Hollow motor shaft for a robot wrist joint, 3,000 rpm, 0.9 Nm peak, about 80 N of thrust from the gear. z = 0 is the face that the gear's cam sits on, z toward the brake.

- Cam: bore Ø20, four M2.5 screws on Ø26 from 45°
- Lip seal on Ø19, z = 4 to 8
- Front bearing: 17 × 26 × 5 at z = 9 to 14; holds the shaft both ways
- Rotor: bore 16.5, bonded, z = 16.5 to 30.5
- Rear bearing: 15 × 24 × 5 at z = 33.5 to 38.5
- Brake disc: 14 mm across two flats, z = 42.5 to 50.5
- Encoder carrier: bore 15, z = 50.5 to 59.5
- A slow Ø11 tube runs through the shaft; a seal 11 × 17 × 4 at z = −3 to 1 keeps grease out
- Bearings and rotor go on from the brake end
- 1,500 a year

All the seats must run true to each other, so I turn every journal in one chucking, from 42CrMo4. Then the collar is tapped and the flats are milled.

The diameters step down from the cam to the tail: 19, 17, 16.4, 15. Each piece slides over the smaller seats behind its own. The bearing journals are 0.008 mm over size for grip, and the rotor's seat is 0.1 mm under its bore for adhesive.

The cam sits on a Ø19.99 pilot against a Ø32 collar, 3 mm thick, which takes the four M2.5 threads. The front bearing is held between a shoulder and a 1.2 mm circlip in a groove with 0.02 mm to spare.

A Ø12 bore leaves 0.5 mm round the tube and widens to Ø17 in front for the inner seal. The thinnest wall is 1 mm, at the flats, where only the brake's torque passes. Even 0.9 Nm on the 14/12 round that fits between them gives just 900 / 248 mm³ = 3.6 MPa.

CAD program (build123d, mm):

```python
"""Small motor shaft."""

import functools
import math
from collections import namedtuple
from build123d import *

Bolts = namedtuple("Bolts", "m length count circle first apart", defaults=(0, 0, 0))  # thread, screw length, number, pitch circle, angles
Ring = namedtuple("Ring", "bore d width")
Round = namedtuple("Round", "r")  # a rounded corner of a turned section
Disc = namedtuple("Disc", "d hole flat clip notch")  # a drive board; the flat faces the port and carries a cable clip, the notches pass the leads
B6802, B6803, B6804, B6805, B6806 = Ring(15, 24, 5), Ring(17, 26, 5), Ring(20, 32, 7), Ring(25, 37, 7), Ring(30, 42, 7)
B6702, B6704, B6705 = Ring(15, 21, 4), Ring(20, 27, 4), Ring(25, 32, 4)
LEAD, EDGE = 0.5, 0.3  # lead-in chamfer, broken edge
BOND = 0.1
SNUG = 0.01
JOURNAL_GRIP = 0.008
CIRCLIP_PLAY = 0.02  # the front bearing's circlips are picked by thickness, so that the motor shaft keeps the encoder's air gap
PLATE_NIP = 0.15
STOCK = 1.5
SEAM_SLOPE = 26  # of the plane on which cap and housing meet
BAND_SEAT, SEAM_GAP, SHOULDER_W = 2, 0.5, 7
CAP_LAP = 2.5
GASKET_W = 3.2
SLIDE_SEAT = 2
SLIDE_FOAM_T, SLIDE_FOAM_GRIP = 1.5, 0.4  # squeezed by a third behind the slide ring, and tight in the housing's mouth
CUP_PILOT = 1
CAM_PILOT = 3
FLANGE_T = 3
FLANGE_PILOT = 1.5
CARRIER_BACK = 5
BEARING_LIP = 1.5
SPRING_ROOM = 1.5
SHAFT_END = 4
CODE_SEAT = 10
CODE_T = 1.5
READER_GAP = 0.5
SENSOR_T = 1
READER_Z = CODE_SEAT + CODE_T + READER_GAP + SENSOR_T
READER_FOOT_H = 4.5
READER_SHIM = Ring(4, 8, 0.5)  # DIN 988; stacked to 0.15 ... 0.85 in steps of 0.05 from the code rings' measured height, it sets the air gap
PILLAR_D = 6
PILLAR_ROOM = 1.5
BOARD_Z, BOARD_T = 18, 1.6
AIR_GAP = 0.5
COIL_GAP = 1
JOINT_TABLE = {
    "name": ("Large", "Medium", "Small"),
    "gear": (32, 25, 17),
    "ratio": (120, 100, 100),
    "d": (152, 120, 86),
    "front": (84, 67, 64),
    "port": (86, 67, 53),
    "band": (11, 12, 10),
    "seam": (46, 49, 35),
    "top": (95, 88, 75),
    "bevel": (28, 23, 0),  # depth of the crescent on the cap's far side
    "blend": ((6, 15), (5, 13), (6, 12)),  # width of the blend round the port: in the crotch, on the flank
    "posts": (Bolts(3, 8, 3, 94, 60), Bolts(3, 8, 3, 94, 60), Bolts(3, 8, 3, 54, 60)),
    "wall": (5, 4.5, 4),
    "rim": (138, 108, 75),  # pilot of a seam
    "band_grip": (0.8, 0.7, 0.6),  # a side: the free band's bore lies so far under its neck
    "band_wall": (2.8, 2.7, 2.6),
    "seam_bolts": (Bolts(4, 12, 24, 0, 7.5), Bolts(4, 12, 20, 0, 9), Bolts(3, 8, 12, 0, 7.5)),
    "seam_z": (5.1, 5.5, 4.4),
    "window": ((16, 34), (16, 26), (14, 16)),  # wire way in the port's floor: width, run toward the cap
    "mouth": (144, 115, 80),
    "plate_t": (7, 5.5, 5),
    "plate_bolts": (Bolts(4, 12, 12, 130, 15), Bolts(3, 10, 16, 107), Bolts(2.5, 8, 8, 72, 22.5)),
    "roller": (Ring(80, 120, 16), Ring(70, 100, 13), Ring(50, 66, 8)),
    "inner_lip": (88, 78, 53.5),  # shoulders that clear the bearing's seals
    "outer_lip": (111, 92, 61),
    "hub_lip": (3, 3, 2),
    "hub_pilot": (3, 5, 3),
    "cup_sink": (0, 10, 0),  # the cup stands so deep in the hub
    "hub_bolts": (Bolts(6, 20, 12, 66, 15), Bolts(5, 16, 12, 56, 15), Bolts(4, 12, 6, 40, 30)),
    "cup": (Ring(26, 82, 28), Ring(20, 63, 24), Ring(12, 43, 20)),  # bore, outside, length to the rigid ring
    "cup_boss": (52, 40, 27),
    "cup_bolts": (Bolts(8, 20, 8, 40), Bolts(6, 16, 8, 30), Bolts(4, 12, 8, 20)),
    "block_t": (5, 4, 3),
    "ring_d": (110, 85, 60),
    "ring_t": (14, 10, 6.5),
    "ring_bolts": (Bolts(5, 22, 16, 100), Bolts(4, 16, 16, 75), Bolts(3, 12, 16, 54)),
    "cam_t": (8, 7, 5),
    "cam_bolts": (Bolts(4, 12, 4, 41, 45), Bolts(3, 10, 4, 34, 45), Bolts(2.5, 8, 4, 26, 45)),
    "web": (Ring(88, 0, 9), Ring(67, 0, 7), Ring(47, 0, 6.5)),
    "collar": (Ring(30, 50, 4), Ring(25, 41, 3), Ring(20, 32, 3)),  # of the motor shaft: cam pilot, outside, width
    "seal": (Ring(32, 42, 4), Ring(28, 35, 4), Ring(19, 27, 4)),
    "inner_seal": (Ring(20, 26, 4), Ring(16, 22, 3), Ring(11, 17, 4)),  # in the motor shaft, on the cable tube
    "front_bearing": (B6806, B6805, B6803),
    "rear_bearing": (B6805, B6804, B6802),
    "code_bearing": (B6705, B6704, B6702),
    "spring_t": (0.55, 0.45, 0.3),  # preloads of 80, 75 and 60 N
    "circlip": (Ring(29.2, 33.8, 1.5), Ring(24.2, 27.7, 1.2), Ring(16.4, 19.9, 1.2)),  # type SW, without lugs
    "bore_circlip": (Ring(38.6, 43.2, 1.5), Ring(33.4, 38, 1.5), Ring(23.3, 26.8, 1.2)),  # type SB; takes the cam's thrust while a load is lowered
    "rotor_seat": (28, 23, 16.5),
    "stator": (Ring(80, 115, 23), Ring(60, 85, 20), Ring(36, 60, 14)),  # the arm joints' rated torque asks under 16 kPa of the air gap, as they run shut and uncooled
    "slots": (24, 24, 18),
    "poles": (20, 20, 16),
    "end_turn": (5, 4.5, 4.5),
    "coil_sink": (FLANGE_PILOT, FLANGE_PILOT, 0),  # depth of the front flange's groove for the end turns
    "back_gap": (COIL_GAP, COIL_GAP, 1.5),  # from the end turns to the carrier's back
    "rotor_lap": (3, 4, 0),  # the rotor's rim stands so far before its hub, round the front bearing
    "motor_d": (139, 107, 76),
    "motor_bolts": (Bolts(4, 16, 6, 130, 30), Bolts(3, 12, 6, 100, 30), Bolts(2.5, 12, 6, 70.5, 30)),
    "lead_slot": ((50, 8, 16), (37, 6, 14), (26.2, 4, 9)),  # for the motor leads: radius, width, length
    "brake": (Ring(32, 84, 18), Ring(26, 66, 16), Ring(20, 47, 14)),
    "brake_bolts": (Bolts(4, 16, 3, 74), Bolts(3, 16, 3, 58), Bolts(2.5, 16, 3, 41.6)),
    "tube": (20, 16, 11),
    "tube_bore": (17, 14, 9),
    "board": (Disc(104, 13, 44, 5.2, 6), Disc(104, 13, 44, 5.2, 6), Disc(74, 12, 29, 5.2, 4)),
    "cap_spacer": (8, 8, 12),
    # Ratings
    "roller_name": ("RB8016", "RB7013", "RA5008"),
    "motor_nm": (3.4, 1.6, 0.5),
    "motor_watts": (960, 450, 150),
    "motor_amps": (18, 9, 3.5),
    "brake_nm": (3.8, 2, 0.5),
    "brake_watts": (12, 10, 6),
    "rated": (330, 130, 39),  # the motor's torque through a gear of 78 to 82% efficiency
    "peak": (459, 204, 70),  # the gear's limit for starting and stopping
    "speed": (150, 180, 180),
    "roller_grams": (700, 350, 80),
    "gear_grams": ((480, 130, 280), (220, 65, 135), (75, 25, 50)),  # rigid ring, flexspline, wave generator
    "motor_grams": ((1080, 410), (480, 240), (200, 70)),
    "brake_grams": ((560, 60), (310, 35), (125, 15)),
}


class Size:
    """One column of the table, and the stations that follow from it, from the output to the cap."""

    def __init__(self, column, **changes):
        self.__dict__.update({name: row[column] for name, row in JOINT_TABLE.items()}, **changes)
        self.reach = self.front + self.band
        self.port_d = self.d - 2
        self.neck_d = self.d - 2 * BAND_SEAT
        self.neck_l = self.band - SEAM_GAP
        self.throat = self.rim - 2 * SHOULDER_W
        self.dowel_r = (self.rim - SHOULDER_W) / 2
        self.seam_thread = self.seam_bolts.length - (self.neck_d - self.rim) / 2 + 1.5
        self.hub_t = self.hub_pilot + self.roller.width + self.hub_lip
        self.hub_deck = self.hub_t - self.cup_sink
        self.plate_sink = self.plate_bolts.m + 0.3
        self.slide_foam = Ring(self.mouth + SLIDE_FOAM_GRIP - 2 * GASKET_W, self.mouth + SLIDE_FOAM_GRIP, SLIDE_FOAM_T)
        self.flats = self.rear_bearing.bore - 1
        self.output_code = Ring(self.tube + 6, self.tube + 14, CODE_T)
        self.motor_code = Ring(self.tube + 18, self.tube + 26, CODE_T)
        self.code_hub = self.code_bearing.d + 4
        self.pillar_r = (self.brake.d + PILLAR_D) / 2 + PILLAR_ROOM
        self.pillar_h = self.brake.width + READER_Z - READER_FOOT_H - READER_SHIM.width
        self.z_plate = SLIDE_SEAT - self.front
        self.z_roller = self.z_plate + self.plate_t
        self.z_shoulder = self.z_roller + PLATE_NIP
        self.z_gear_room = self.z_roller + self.roller.width + 4
        self.z_hub = self.z_roller - self.hub_pilot
        self.z_cup = self.z_hub + self.hub_deck - CUP_PILOT
        self.z_ring = self.z_cup + self.cup.width
        self.z_web = self.z_ring + self.ring_t
        self.z_motor = self.z_web + self.web.width
        self.z_window = max(0, self.z_motor + STOCK + self.window[0] / 2 + 0.5)  # keeps the wire way behind the web
        self.z_seal = self.z_web + self.collar.width + 1
        self.z_front_bearing = self.z_seal + self.seal.width + 1
        self.z_circlip = self.z_front_bearing + self.front_bearing.width
        self.z_carrier = self.z_motor + FLANGE_T
        self.z_stack = self.z_carrier + FLANGE_PILOT - self.coil_sink + COIL_GAP + self.end_turn
        self.z_rotor_hub = self.z_stack + self.rotor_lap
        self.z_nose = self.z_rotor_hub - AIR_GAP
        self.z_brake = self.z_stack + self.stator.width + self.end_turn + self.back_gap + CARRIER_BACK
        self.z_spring = self.z_brake - BEARING_LIP - SPRING_ROOM
        self.z_rear_bearing = self.z_spring - self.rear_bearing.width
        self.z_code = self.z_brake + self.brake.width
        self.z_board = self.z_code + BOARD_Z
        self.z_boss = self.z_board + BOARD_T + self.cap_spacer
        self.seam_plane = Plane(Pos(0, 0, self.seam) * Rot(0, -SEAM_SLOPE, 0))
        self.rim_plane = Plane(Pos(0, 0, CAP_LAP) * self.seam_plane.location)
        self.port_plane = Plane(Pos(self.port, 0, 0) * Rot(0, 90, 0))


LARGE, MEDIUM, SMALL = SIZES = [Size(column) for column in range(3)]
DOWN = (Align.CENTER, Align.CENTER, Align.MAX)


def polar(r, angle, *z):
    return (r * math.cos(math.radians(angle)), r * math.sin(math.radians(angle)), *z)


def spots(bolts):
    return [polar(bolts.circle / 2, bolts.first + k * (bolts.apart or 360 / bolts.count)) for k in range(bolts.count)]


def pattern(bolts, z, down=False):
    """Places on a face at z; each one's own z points out of the face."""
    return [Pos(x, y, z) * Rot(180 * down, 0, 0) for x, y in spots(bolts)]


def corners(section):
    """(radius, z) of a half section given as (diameter, z), (diameter, z, chamfer) or (diameter, z, Round); the last stay sharp here."""
    points, out = [(row[0] / 2, row[1]) for row in section], []
    for k, (row, here) in enumerate(zip(section, points)):
        if len(row) == 2 or isinstance(row[2], Round):
            out.append(here)
            continue
        for other in (points[k - 1], points[(k + 1) % len(points)]):
            share = row[2] / math.dist(here, other)
            out.append(tuple(a + (b - a) * share for a, b in zip(here, other)))
    return out


def half_section(section, plane=Plane.XY):
    """The sketch that is revolved about the plane's z."""
    with BuildSketch(Plane(plane.origin, plane.x_dir, -plane.y_dir)) as sketch:
        with BuildLine():
            Polyline(corners(section), close=True)
        make_face()
        for d, z, corner in (row for row in section if isinstance(row[-1], Round)):
            fillet(sketch.vertices().sort_by_distance((d / 2, z))[0], corner.r)
    return sketch.sketch


def bored(places, d, depth):
    with Locations(*places):
        Cylinder(d / 2, depth, align=DOWN, mode=Mode.SUBTRACT)


def motor_shaft_section(s):
    """From the cam's pilot, which holds the inner seal: collar, seal journal, front bearing, circlip groove, rotor seat, rear bearing, tail."""
    bearing, groove, rotor, rear, spring, end = (z - s.z_web for z in (s.z_front_bearing, s.z_circlip, s.z_rotor_hub, s.z_rear_bearing, s.z_spring, s.z_code + SHAFT_END))
    bore, pilot, tail, land = s.tube + 1, s.collar.bore - SNUG, s.rear_bearing.bore - SNUG, groove + s.circlip.width + CIRCLIP_PLAY
    front, journal, floor = s.front_bearing.bore + JOURNAL_GRIP, s.rear_bearing.bore + JOURNAL_GRIP, s.inner_seal.width - CAM_PILOT
    return [(s.inner_seal.d, -CAM_PILOT, LEAD), (pilot, -CAM_PILOT, EDGE), (pilot, 0), (s.collar.d, 0, EDGE), (s.collar.d, s.collar.width, EDGE), (s.seal.bore, s.collar.width),
            (s.seal.bore, bearing, EDGE), (front, bearing), (front, groove), (s.circlip.bore, groove), (s.circlip.bore, land), (front, land), (front, rotor),
            (s.rotor_seat - BOND, rotor), (s.rotor_seat - BOND, rear), (journal, rear), (journal, spring), (tail, spring + LEAD),
            (tail, end, EDGE), (bore, end), (bore, floor, EDGE), (s.inner_seal.d, floor)]


def make_motor_shaft(s):
    with BuildPart() as part:
        revolve(half_section(motor_shaft_section(s)))
        bored(pattern(s.cam_bolts, s.collar.width), s.cam_bolts.m, s.collar.width)
        with BuildSketch(Plane.XY.offset(s.z_brake + 1 - s.z_web)):  # two flats drive the brake hub
            Circle(s.collar.d / 2)
            Rectangle(s.collar.d, s.flats, mode=Mode.SUBTRACT)
        extrude(amount=s.brake.width + SHAFT_END, mode=Mode.SUBTRACT)
    return part.part


make_small_motor_shaft = functools.partial(make_motor_shaft, SMALL)

result = make_small_motor_shaft()
```
